A folding quadcopter needs a back that closes its hull and holds the tops of four arm hinges. Datum: x left, y rearward, z above ground, mm.
- Hull edge: z 45.6 from the nose (y −76.2) to y −39.7; front arms swing below z 52.5 to y −17.7; then z 55.6, rising 4° to y 13; behind it the rear arms swing below z 36.4 at y 26.1, rising 6.5° rearward; tail y 46. Hull's rear end ±18.9, to z 48; button 7 x 4 at z 53.
- 1.7 mm screws from below, seats (±25, −61, 48), (±24, −42, 54.5), (±13, 39.5, 56).
- Trunnions, 7.2° cones, 6 across, 2.6 high, wires leaving inboard: (±25.5, −25, 52.5) upright; (±25.5, 26.1, 36.4) leaning 6.5° forward. Side load 16 N.
- Detent springs beside the hinges, tops (±19.7, −25, 52.3), (±19.7, 26.1, 36.2), kept down by this piece.
- Folded front arms lie along the flanks and stop against this piece near (±31, 23, 43).
- Nose lens: top edge z 47.7, rising to 52.4 at x ±26.6.
- Turret base 24.8 x 31.3, centre (0, −11.65), standing on z 61; hooks at y −10 catch at z 58.
- Satellite module 18 square, (0, 22), top z 65.
- Rotors, radius 65.3, at (±100, −65), (±87, 65).
- 60,000 yearly.

Everything that meets this piece does so from below or through its back, but for the folded front arms, which rest against drafted bulges on its flanks; so it can be one open moulding without slides. I take ABS with a 1.2 mm skin. The sides stay within x ±32 or so beside the front rotors, which leaves their tips about 3 mm in plan.

The hinge sockets hang from the skin as C-shaped bosses. Each needs a 3 mm slot so that the wires can leave inboard. I shift the slot 0.8 mm off the trunnion's middle, away from the line in which thrust pushes.

The six screw bosses are cored 7.5 mm deep, up toward the skin, which limits sink marks on the visible side. Their roots have 0.6 mm radii.

The turret stands in a well with a ledge at each end. Between the ledges it is open, so that the turret's drive and plug can reach down. The wall beside each hook runs down to z 58 to give it an edge. Slots, notches and skirt lean 3° where the mould halves shut on each other.

The part in build123d (millimetres):

```python
"""Upper shell."""

from collections import namedtuple
from functools import cache
from math import cos, hypot, radians, tan
from build123d import *

SIDES = (1, -1)  # left, right
WALL = 1.2
DRAFT = 1.0
FINE_DRAFT = 0.6
SHUT_OFF = 3  # lean of the edges along which the halves of a mould shut on each other
ROOT_R = WALL / 2
PLAY = 0.1
END_PLAY = 0.25
FAR = 120  # reach of cuts that run right through
Tapper = namedtuple("Tapper", "d pilot clear well boss")
BIG = Tapper(1.7, 1.3, 1.9, 3.6, 3.5)
SHELL_ROWS = [
    (-79, 45.8, 14.3, 45.5, 0.6, 30.4, 38, 0.80),
    (-72, 51.5, 14.3, 51.1, 0.8, 30.9, 43, 0.80),
    (-65, 56.2, 14.4, 55.6, 1.2, 31.4, 46, 0.78),
    (-57, 60.3, 14.8, 59.4, 1.8, 31.8, 48, 0.73),
    (-48, 63.3, 15.4, 62.3, 2.2, 31.9, 50, 0.68),
    (-38, 65.4, 16.0, 64.4, 2.2, 31.5, 52, 0.64),
    (-27, 66.8, 16.2, 65.8, 1.8, 30.2, 54, 0.62),
    (-15, 67.8, 15.4, 66.9, 0.6, 27.8, 55, 0.58),
    (-3, 68.5, 13.6, 67.9, -0.2, 25.8, 56, 0.56),
    (9, 68.9, 12.0, 68.5, -0.2, 24.8, 57, 0.60),
    (20, 68.8, 11.5, 68.5, 0.0, 24.6, 57, 0.68),
    (30, 68.1, 11.5, 67.8, 0.0, 24.4, 56, 0.70),
    (37, 66.7, 11.5, 66.4, -0.3, 24.2, 53, 0.66),
    (43, 63.7, 11.0, 63.3, -0.6, 24.0, 48, 0.60),
    (48, 57.4, 10.5, 56.9, -0.8, 23.8, 42, 0.54),
]
SHELL_FOOT = 30  # the skin is lofted down to here and cut back to the rim
SEAM_Z = 45.6  # shell meets hull round the nose
NOSE_PLAN = [(0, -76.2), (15.5, -75.5), (30.6, -65), (38, -48)]  # at the seam
NOSE_LEAN, NOSE_R, LENS_BACK_Y = 9, 10, -63
TAIL_Y, TAIL_CORNER, TAIL_LEAN = 46, [(27, 31), (18.4, 46)], 2
SLOT_FRONT_Y = -39.7
SLOT_REAR_Y = -17.7
SKIRT_Y = 13
RIM_Z, RIM_SLOPE = 55.6, 4  # over the flank, where the front arm stows
KNUCKLE_PLAN, KNUCKLE_R, KNUCKLE_TOP, KNUCKLE_SLOPE = [(20, 14), (31.4, 20.5), (31.4, 31), (20, 40)], 5, 49, 20
LENS_EDGE = [(0, 47.7), (15, 47.7), (26.6, 52.4), (28, 51)]  # x, z of the nose light's upper edge
PANEL_LINE = [(0, -67.4), (13.8, -67.4), (24, -58.9), (28.4, -57.2), (35, -60)]
PANEL_END_Z, BACK_PANEL_X, GROOVE_W, GROOVE_DEPTH = 51.5, 10, 0.5, 0.25
SCOOP_PLAN, SCOOP_FLOOR = [(14.4, -16), (40, -16), (40, 26), (13.6, 25.4)], [(14.5, 22, 66.2), (24, 22, 60.4), (19, -8, 67.1)]  # floors: three points each
DIMPLE_PLAN, DIMPLE_FLOOR = [(21.5, -21.5), (25.6, -27), (27.9, -23.4), (26.4, -15), (23.6, -9.6)], [(22, -21, 65), (27.5, -22, 59.7), (24, -12, 62.6)]
RIM_NICK_Y = 3
NOSE_SCREWS, TAIL_SCREWS = [(25, -61, 48), (24, -42, 54.5)], [(13, 39.5, 56)]  # x, y and the height at which the shell's boss stands on the hull's tower
SHELL_PILOT = 7.5  # cores each boss up to the skin
HULL_HALF = 18.9
DECK_Z = 46.8
RIB_X = 23.1
Arm = namedtuple("Arm", "name end y z lean angle reach offset fold step bar cup")
FRONT = Arm("front", -1, -25, 44.5, 0, 25, 84.5, 5, 109, (21, 17), (43.3, 53.8, 42.5, 50.8), (41.5, 51.3))
REAR = Arm("rear", 1, 27, 28.5, 6.5, 27, 72, 6, 120, (17, 13), (28.4, 38.9, 30.5, 38.8), (29.5, 39.3))  # the lean takes the motor under the front arm
HINGE_X = 25.5
EYE_H = 8
CONE = 7.2
TRUNNION_R = 3
TRUNNION_H = 2.6
WIRE_WAY = 3
SOCKET_R = 4.3
SLOT_SHIFT = 0.8
PAN_Y = -10
PLINTH_HALF = 12.4
PLINTH_FRONT = -17.3
PLINTH_REAR = 14
PLINTH_Z = 61
PLINTH_TOP = 71.3
HOOK_W = 9
HOOK_CATCH = 58
WELL_FLARE_Z = 65
WELL_LEDGES = (2.2, 3)
BUTTON_W = 7
BUTTON_H = 4
BUTTON_Z = 53
GPS_Y, GPS_SIZE, GPS_Z = 22, 18, 65


def outline(points, radius=0):
    """A polygon with its corners rounded."""
    with BuildSketch() as sketch:
        with BuildLine():
            Polyline(*points, close=True)
        make_face()
        if radius:
            fillet(sketch.vertices(), radius)
    return sketch.sketch


def rect(x0, x1, y0, y1, radius=0):
    return outline([(x0, y0), (x1, y0), (x1, y1), (x0, y1)], radius)


def centred(w, h, radius=0, at=(0, 0)):
    return rect(at[0] - w / 2, at[0] + w / 2, at[1] - h / 2, at[1] + h / 2, radius)


def grown(shape, amount):
    with BuildSketch() as sketch:
        add(shape)
        if amount:
            offset(amount=amount, kind=Kind.INTERSECTION)
    return sketch.sketch


def both(points):
    """Points of the left side, and their twins on the right."""
    return [(side * x, *rest) for x, *rest in points for side in SIDES]


def across(points):
    """A line from the middle to the left, continued from the right."""
    return [(-x, *rest) for x, *rest in reversed(points) if x] + list(points)


def twins(*solids):
    return [*solids, *(solid.mirror(Plane.YZ) for solid in solids)]


FROM_FRONT = Plane(origin=(0, 0, 0), x_dir=(1, 0, 0), z_dir=(0, -1, 0))  # sketch in x, z
FROM_SIDE = Plane.YZ  # sketch in y, z


def prism(sketch, start, end, draft=0, on=Plane.XY):
    """The sketch drawn out from start to end along the plane's normal. It narrows by the draft on its way."""
    face = sketch.faces()[0]
    face = face if face.normal_at().Z > 0 else -face
    solid = Solid.extrude(face, (0, 0, abs(end - start)))
    if draft:
        solid = solid.draft([side for side in solid.faces() if abs(side.normal_at().Z) < 0.5], Plane.XY, draft)
    return (solid if end > start else solid.mirror(Plane.XY)).moved(on.offset(start).location)


def along_y(sketch, start, end, draft=0):
    return prism(sketch, -start, -end, draft, FROM_FRONT)


def along_x(sketch, start=-FAR, end=FAR, draft=0):
    return prism(sketch, start, end, draft, FROM_SIDE)


def peg(d, start, end, at=(0, 0), draft=0, on=Plane.XY):
    """A round boss or hole, d across at start."""
    length = abs(end - start)
    base = Plane(on.from_local_coords((*at[:2], start)), x_dir=on.x_dir, z_dir=on.z_dir * (1 if end > start else -1))
    return Solid.make_cone(d / 2, d / 2 - length * tan(radians(draft)), length, base) if draft else Solid.make_cylinder(d / 2, length, base)


def block(x0, x1, y0, y1, start, end, draft=0, radius=0):
    return prism(rect(x0, x1, y0, y1, radius), start, end, draft)


def widened(size, height, draft=FINE_DRAFT):
    """The size at its root of what is size across at its tip."""
    return size + 2 * abs(height) * tan(radians(draft))


def shut(height):
    """How far an edge on which the mould shuts leans over that height."""
    return height * tan(radians(SHUT_OFF))


def inside_corners(part):
    """The edges along which two faces meet in a notch."""
    faces = {}
    for face in part.faces():
        for edge in face.edges():
            faces.setdefault(edge, []).append(face)

    def notch(edge, pair):
        one, other = (face.normal_at(edge @ 0.5) for face in pair)
        return one.cross(other).dot(edge % 0.5) < -0.5
    return ShapeList(edge for edge, pair in faces.items() if len(pair) == 2 and notch(edge, pair))


def fuse(*solids):
    add(list(solids))


def cut(*solids):
    add(list(solids), mode=Mode.SUBTRACT)


def keep(solid):
    add(solid, mode=Mode.INTERSECT)


def pilot(screw, at, start, end, on=Plane.XY):
    """The hole for a self-tapping screw, with its lead-in."""
    lead = 0.3 if end > start else -0.3
    return [peg(screw.pilot, start, end, at, 0, on), peg(screw.pilot + 0.5, start, start + lead, at, 42, on)]


def sloped(y, z, angle):
    """A plane through y, z that rises to the rear."""
    return Plane(Location((0, y, z), (angle, 0, 0)))


def through(points):
    """The plane through three points, its normal upward."""
    a, b, c = map(Vector, points)
    normal = (b - a).cross(c - a)
    return Plane(a, z_dir=normal * (1 if normal.Z > 0 else -1))


def above(plane, height=0):
    return prism(centred(4 * FAR, 4 * FAR), height, FAR, on=plane)


def hinge_plane(arm):
    """The underside of a left arm's eye, square to its hinge."""
    return Plane(Location((HINGE_X, arm.y, arm.z), (arm.lean, 0, 0)))


def shell_section(row, inset, slope):
    """The skin across the craft: crown, shoulders and sides, set in by inset."""
    y, crown, crease_x, crease_z, ridge, half, waist, full = row
    drop = inset * hypot(1, slope)
    crown, crease_z, half = crown - drop, crease_z - drop, half - inset
    lean = tan(radians(DRAFT))
    rise = full * (crease_z - waist)
    foot = half + lean * (waist - SHELL_FOOT)
    shoulder = [(crease_x, crease_z), (crease_x + full * (half - crease_x), crease_z + ridge), (half - lean * rise, waist + rise), (half, waist)]
    left, right = ([Vector(side * x, y, z) for x, z in (*shoulder, (foot, SHELL_FOOT))] for side in SIDES)
    return Wire([Edge.make_bezier(right[0], Vector(0, y, 2 * crown - crease_z), left[0]), Edge.make_bezier(*left[:4]), Edge.make_line(*left[3:]),
                 Edge.make_line(left[4], right[4]), Edge.make_line(right[4], right[3]), Edge.make_bezier(*right[3::-1])])


@cache
def shell_loft(inset):
    rows, last = SHELL_ROWS, len(SHELL_ROWS) - 1
    near = [(rows[max(k - 1, 0)], rows[min(k + 1, last)]) for k in range(len(rows))]
    return Solid.make_loft([shell_section(row, inset, (b[1] - a[1]) / (b[0] - a[0])) for row, (a, b) in zip(rows, near)])


def nose_plan(inset=0.0):
    side_x = NOSE_PLAN[-1][0]
    return grown(outline([*across(NOSE_PLAN), (side_x, FAR), (-side_x, FAR)], NOSE_R), -inset)


@cache
def nose_prism(inset):
    """All behind the leaning facets of the nose."""
    return prism(nose_plan(inset - (SEAM_Z - SHELL_FOOT + 1) * tan(radians(NOSE_LEAN))), SHELL_FOOT - 1, PLINTH_TOP + 1, NOSE_LEAN)


def tail_prism(inset):
    plan = outline([(FAR, -FAR), (FAR, TAIL_CORNER[0][1]), *TAIL_CORNER, *[(-x, y) for x, y in reversed(TAIL_CORNER)], (-FAR, TAIL_CORNER[0][1]), (-FAR, -FAR)], 7)
    return prism(grown(plan, (DECK_Z - SHELL_FOOT) * tan(radians(TAIL_LEAN)) - inset), SHELL_FOOT - 1, PLINTH_TOP + 1, TAIL_LEAN)


def knuckle_plan(inset=0.0):
    with BuildSketch() as plan:
        add(outline([(HULL_HALF - 3, KNUCKLE_PLAN[0][1]), *KNUCKLE_PLAN, (HULL_HALF - 3, KNUCKLE_PLAN[-1][1])]))
        fillet(plan.vertices().group_by(Axis.X)[-1], KNUCKLE_R)
    return grown(plan.sketch, -inset)


def knuckle(inset):
    """The bulge over a rear hinge; its top slopes away from the flank."""
    with BuildPart() as bulge:
        add(prism(knuckle_plan(inset), SHELL_FOOT + 3 - inset, RIM_Z, DRAFT))
        cut(above(Plane(Location((HINGE_X, 0, KNUCKLE_TOP), (0, KNUCKLE_SLOPE, 0))), -inset))
        if not inset:
            fillet(bulge.faces().sort_by(Axis.Z)[-1].edges(), 1.2)
    return bulge.part.solid()


def scoops(inset):
    """The long scoop ahead of each haunch and the dimple behind each shoulder."""
    long = prism(grown(outline(SCOOP_PLAN, 7), inset + 0.4), PLINTH_TOP - 1, RIM_Z + 1, 14) & above(through(SCOOP_FLOOR), -inset)
    dimple = prism(grown(outline(DIMPLE_PLAN, 1.4), inset + 0.3), PLINTH_Z + 7, RIM_Z + 1, 3) & above(through(DIMPLE_FLOOR), -inset)
    return twins(long.solid(), dimple.solid())


def lens_outline(wider=0.0, higher=0.0, foot=SHELL_FOOT):
    edge = [(x + wider * (x > 20), z + higher) for x, z in LENS_EDGE]
    end_x = edge[-1][0] + shut(edge[-1][1] - foot)
    with BuildSketch() as sketch:
        add(outline([*across(edge[1:]), (end_x, foot), (-end_x, foot)]))
        fillet(sketch.vertices().group_by(Axis.Y)[1], 12)
        fillet([v for v in sketch.vertices() if v.Y > edge[-1][1] - 0.1], 1.2)
    return sketch.sketch


def under_shell():
    """All that lies under the shell's rim: the seam, the arm slots, the flanks with a nick in each, the hull's rear end, the lens and the button."""
    slot_z = FRONT.z + EYE_H + END_PLAY
    lean = tan(radians(REAR.lean))
    skirt_z = REAR.z + (EYE_H + END_PLAY) / cos(radians(REAR.lean))
    under_skirt = lambda y: (y, skirt_z + (y - REAR.y) * lean)
    skirt_top = RIM_Z + (SKIRT_Y - SLOT_REAR_Y) * tan(radians(RIM_SLOPE))
    rim = [(-FAR, 0), (-FAR, SEAM_Z), (SLOT_FRONT_Y, SEAM_Z), (SLOT_FRONT_Y + shut(slot_z - SEAM_Z), slot_z), (SLOT_REAR_Y - 0.8, slot_z), (SLOT_REAR_Y - 0.3, RIM_Z),
           (SLOT_REAR_Y, RIM_Z), (SKIRT_Y, skirt_top), under_skirt(SKIRT_Y + shut(skirt_top - under_skirt(SKIRT_Y)[1])), under_skirt(FAR), (FAR, 0)]
    return [along_x(outline(rim)),
            along_y(lens_outline(), -FAR, LENS_BACK_Y),
            block(-HULL_HALF - 0.2, HULL_HALF + 0.2, TAIL_Y - 4, FAR, DECK_Z + WALL + PLAY, SHELL_FOOT, -SHUT_OFF),
            block(-BUTTON_W / 2 - 0.15, BUTTON_W / 2 + 0.15, TAIL_Y - 3, FAR, BUTTON_Z + BUTTON_H / 2 + 0.15, DECK_Z, -SHUT_OFF),
            *twins(block(RIB_X - 1, FAR, RIM_NICK_Y - 0.9, RIM_NICK_Y + 0.9, RIM_Z + 3, RIM_Z - 1, -SHUT_OFF))]


def plinth_plan(more=0.0):
    return rect(-PLINTH_HALF - more, PLINTH_HALF + more, PLINTH_FRONT - more, PLINTH_REAR + more, max(2.4 + more, 0.5))


def socket(arm):
    """The C-shaped socket over an arm's trunnion, open beside the line in which thrust loads it. Its wings guide the wires inboard and keep the detent spring down"""
    centre = hinge_plane(arm).from_local_coords((0, 0, EYE_H + TRUNNION_H / 2))
    foot, top = arm.z + EYE_H - 1, PLINTH_TOP
    flare = (top - foot) * tan(radians(FINE_DRAFT))
    slot, y = WIRE_WAY / 2, centre.Y + arm.end * SLOT_SHIFT
    with BuildPart() as part:
        fuse(peg(2 * (SOCKET_R + flare), top, foot, (centre.X, centre.Y), FINE_DRAFT),
             block(HULL_HALF + 0.35 - flare, centre.X, y - slot - 1.1 - flare, y + slot + 1.1 + flare, top, foot, FINE_DRAFT))
        if arm is REAR:
            fuse(block(centre.X, FAR / 3, centre.Y - SOCKET_R - flare + 0.4, centre.Y + SOCKET_R + flare - 0.4, top, foot, FINE_DRAFT))
        cut(peg(2 * TRUNNION_R - 1, foot, top, (centre.X, centre.Y), FINE_DRAFT), block(HULL_HALF - 2, centre.X, y - slot, y + slot, foot, top, FINE_DRAFT))
    return part.part.solid()


def panel_lines():
    """Grooves round the nose and along the back."""
    with BuildSketch() as nose:
        with BuildLine():
            FilletPolyline(*across(PANEL_LINE[1:]), radius=4)
        trace(line_width=GROOVE_W)
    strips = [prism(nose.sketch, PANEL_END_Z, PLINTH_TOP),
              *twins(block(BACK_PANEL_X + 0.2, BACK_PANEL_X + 0.2 + GROOVE_W, PAN_Y + PLINTH_REAR - 1, TAIL_Y - 4, PLINTH_Z, PLINTH_TOP))]
    return [(strip - shell_loft(GROOVE_DEPTH)).solid() for strip in strips]


def shell_screws():
    return both(NOSE_SCREWS + TAIL_SCREWS)


def lies_on(edge, solid):
    return solid.shell().distance_to(edge @ 0.5) < 0.001


@cache
def make_upper_shell():
    well_z = PLINTH_Z - WALL
    well = Plane.XY.shift_origin((0, PAN_Y))
    bosses = [peg(widened(BIG.boss, PLINTH_TOP - z), PLINTH_TOP, z, (x, y), FINE_DRAFT) for x, y, z in shell_screws()]
    ribs = twins(block(GPS_SIZE / 2 - 4.5, GPS_SIZE / 2 - 3, GPS_Y - GPS_SIZE / 2, GPS_Y + GPS_SIZE / 2, PLINTH_TOP, GPS_Z, DRAFT, ROOT_R))  # they seat the satellite module
    with BuildPart() as room:
        add(shell_loft(WALL))
        keep(nose_prism(WALL))
        keep(tail_prism(WALL))
        fuse(*twins(knuckle(WALL)))
        cut(*scoops(WALL))
        cut(*twins(socket(FRONT), socket(REAR)))
        cut(prism(plinth_plan(0.4 + WALL), PLINTH_TOP, well_z, DRAFT, well))
        cut(prism(plinth_plan(1), 0, 2, -45, sloped(PAN_Y, WELL_FLARE_Z, RIM_SLOPE)))  # the well's wall flares into the skin
        cut(*twins(block(PLINTH_HALF, PLINTH_HALF + 0.2 + WALL, PAN_Y - HOOK_W / 2 - 1.5, PAN_Y + HOOK_W / 2 + 1.5, well_z + 0.1, HOOK_CATCH, DRAFT)))  # for the turret's hooks
        cut(*bosses, *ribs)
    with BuildPart() as shell:
        add(shell_loft(0))
        keep(nose_prism(0))
        keep(tail_prism(0))
        fuse(*twins(knuckle(0)))
        cut(*scoops(0))
        cut(*panel_lines())
        cut(room.part)
        cut(*under_shell())
        # The turret's well, open to the main board between a ledge at each end
        cut(prism(plinth_plan(0.4), PLINTH_TOP, PLINTH_Z, DRAFT, well))
        cut(prism(rect(-PLINTH_HALF - 0.2, PLINTH_HALF + 0.2, PLINTH_FRONT + WELL_LEDGES[0], PLINTH_REAR - WELL_LEDGES[1], 1), PLINTH_Z + 1, HOOK_CATCH - 1, on=well))
        for arm in (FRONT, REAR):
            cut(*twins(peg(widened(2 * (TRUNNION_R + PLAY), 1, CONE), EYE_H - 1, EYE_H + TRUNNION_H + 0.45, draft=CONE, on=hinge_plane(arm))))
        cut(*[hole for x, y, z in shell_screws() for hole in pilot(BIG, (x, y), z, z + SHELL_PILOT)])
        # Roots of the bosses and ribs
        fillet([edge for edge in inside_corners(shell.part) if any(lies_on(edge, solid) for solid in (*bosses, *ribs))], ROOT_R)
    return shell.part


result = make_upper_shell()
```
